- Where a floating cable enters the top of a pool robot, two of these close round it and keep any pull off the plug inside.
- Cable: 8 mm across, soft jacket, runs straight up through the hole.
- Hole: 27 mm across, in a collar 32 mm across whose underside is square to the cable. That underside is the datum.
- Screw pilots of 2.3 mm open in bosses that end 0.2 mm below the datum, 18.5 mm from the cable's axis on opposite sides.
- The robot's outer surface slopes at 16°. It lies 11.8 mm over the datum at the cable and 15.6 at the hole's high side.
- Load: 200 N up the cable, shared by the pair; outside, it also pulls sideways.
- Sun and pool water.
- 40,000 a year.

The pull should end in the robot's top, not in screws. So a flange 33 mm across lies under the collar: 200 N on the 232 mm² where it meets the collar averages 0.9 MPa. The two screws in its ears only hold it up.

Below the flange, three ribs bite 0.4 mm into the jacket, with the clamping screws level with the middle one. Whether they hold 200 N on a wet, soft jacket needs a pull test.

Each half has a boss on one side and a clearance hole on the other, so one mould makes both. It is ASA, since the upper end sees the sun.

The 26.6 body rises 16 mm, just past the high side of the sloping surface. It is cored out to 2.5 mm walls. A 45° chamfer at the bore's mouth would kink a cable pulled square to it by 45° on each of two edges. So the mouth is a bell of 12 mm radius, 1.5 times the cable's diameter, that starts 11 mm down and opens to 21 mm. It turns the cable by 63°. A full quarter turn would need 32 mm, which the hole doesn't have, so the last 27° of a square pull go over the rim's 3 mm round. Three webs, 2 mm apart, carry the bell without thick walls: two of 2.5 mm, and one of 3 at the top. The sharp lower edges of the upper two are cut back, and where the cable spans a gap it turns by at most 9° on an edge.

CAD program (CadQuery, mm):

```python
"""Strain relief. Two of these are screwed together on the cable, whose jacket their ribs bite. Their flange lies under the shell and takes a pull on the cable.
y runs up the cable from the flange's face, z off the joint."""

import math
import cadquery as cq

WALL = 3
THIN = 2.5
DRAFT = 1
SMALL_PILOT = 2.3
SMALL_CLEAR = 3.2
SMALL_BOSS_D = 6.4
CABLE_D = 8
RELIEF_D = 26.6
RELIEF_HEIGHT = 16
RELIEF_FLANGE, RELIEF_EAR, RELIEF_SCREW, RELIEF_GRIP, RELIEF_BITE = 33, 18.5, (9.2, -8.4), 14, 0.4
RELIEF_BELL, RELIEF_RIM = 12, 3  # radii of the bore's mouth and of its rim
RELIEF_POCKETS = [(-0.5, 4), (6.5, 8.5), (11, 13)]  # from and to along the cable; the webs over them carry the bell


def tan(degrees):
    return math.tan(math.radians(degrees))


def pad(x0, x1, y0, y1, z0, z1, r=0, draft=DRAFT):
    """A rib, pad or pocket that narrows from z0 toward z1."""
    sections = []
    for z in (z0, z1):
        inset = abs(z - z0) * tan(draft)
        section = cq.Sketch().rect(x1 - x0 - 2 * inset, y1 - y0 - 2 * inset)
        if r:
            section = section.vertices().fillet(r - inset)
        sections.append(section.moved(cq.Location(((x0 + x1) / 2, (y0 + y1) / 2, z))))
    return cq.Workplane("XY").placeSketch(*sections).loft(ruled=True)


def on_cable(d, y0, y1):
    return cq.Workplane("XZ", origin=(0, y0, 0)).circle(d / 2).extrude(y0 - y1)


def between(y0, y1, start=0):
    return pad(-30, 30, y0, y1, start, 30, draft=0.6)


(x, y), r = RELIEF_SCREW, CABLE_D / 2

# the bell's rim trims its top
half = on_cable(RELIEF_D, -1, RELIEF_HEIGHT + 1).intersect(between(-1, RELIEF_HEIGHT + 0.5))

ear = (
    cq.Workplane("XZ", origin=(0, 1, 0))
    .center(0, (RELIEF_EAR + 4) / 2)
    .rect(9, RELIEF_EAR + 4)
    .extrude(WALL + 2)
    .edges("|Y")
    .fillet(2)
)
flange = on_cable(RELIEF_FLANGE, -WALL - 1, 1).union(ear).intersect(between(-WALL - 0.4, 0))
grip = on_cable(CABLE_D + 2 * THIN, -RELIEF_GRIP - 1, -1).intersect(between(-RELIEF_GRIP, 0))
boss = cq.Workplane("XY", origin=(x, y, 1)).circle(SMALL_BOSS_D / 2).extrude(8, taper=DRAFT)
half = (
    half.union(flange)
    .union(grip)
    .union(pad(-x - 3.6, x + 3.6, 0.5 - RELIEF_GRIP, -1, 0, THIN, 1))
    .union(boss)
)

for y0, y1 in RELIEF_POCKETS:
    half = half.cut(on_cable(RELIEF_D - 2 * THIN, -1, RELIEF_HEIGHT).intersect(between(y0, y1, -1)))

# cut back the sharp lower edges of the upper two webs
half = half.cut(on_cable(9.6, 7.5, RELIEF_HEIGHT)).cut(on_cable(16, 12, RELIEF_HEIGHT))

ribs = [
    corner
    for at in (-3.4, 0, 3.4)
    for corner in (
        (r, y + at - 1),
        (r - RELIEF_BITE, y + at - 0.3),
        (r - RELIEF_BITE, y + at + 0.3),
        (r, y + at + 1),
    )
]
mouth = (r, RELIEF_HEIGHT - 3.8)
rim = (r + 8.1, RELIEF_HEIGHT + 0.4)  # the rim's crest is at RELIEF_HEIGHT
bore = (
    cq.Sketch()
    .polygon(
        [
            (0, -RELIEF_GRIP - 1),
            (r, -RELIEF_GRIP - 1),
            *ribs,
            mouth,
            rim,
            (r + 11.1, RELIEF_HEIGHT - 1.3),
            (r + 11.1, RELIEF_HEIGHT + 1),
            (0, RELIEF_HEIGHT + 1),
            (0, -RELIEF_GRIP - 1),
        ]
    )
    .vertices(cq.selectors.NearestToPointSelector((*mouth, 0)))
    .fillet(RELIEF_BELL)
    .reset()
    .vertices(cq.selectors.NearestToPointSelector((*rim, 0)))
    .fillet(RELIEF_RIM)
    .reset()
)
half = half.cut(cq.Workplane("XY").placeSketch(bore).revolve(360, (0, 0, 0), (0, 1, 0)))

# The hole in which a screw forms its thread.
pilot = (
    cq.Workplane("XY", origin=(x, y, -0.01))
    .circle((SMALL_PILOT + 7.8 * tan(0.6)) / 2)
    .extrude(7.81, taper=0.6)
)
clearance = cq.Workplane("XY", origin=(-x, y, -1)).circle(SMALL_CLEAR / 2).extrude(WALL + 1)
slot = pad(
    -SMALL_CLEAR / 2 - 0.1,
    SMALL_CLEAR / 2 + 0.1,
    -WALL - 2,
    2,
    RELIEF_EAR + 5,
    RELIEF_EAR - SMALL_CLEAR / 2,
    draft=0.6,
)
half = half.cut(pilot).cut(clearance).cut(slot)

result = half
```
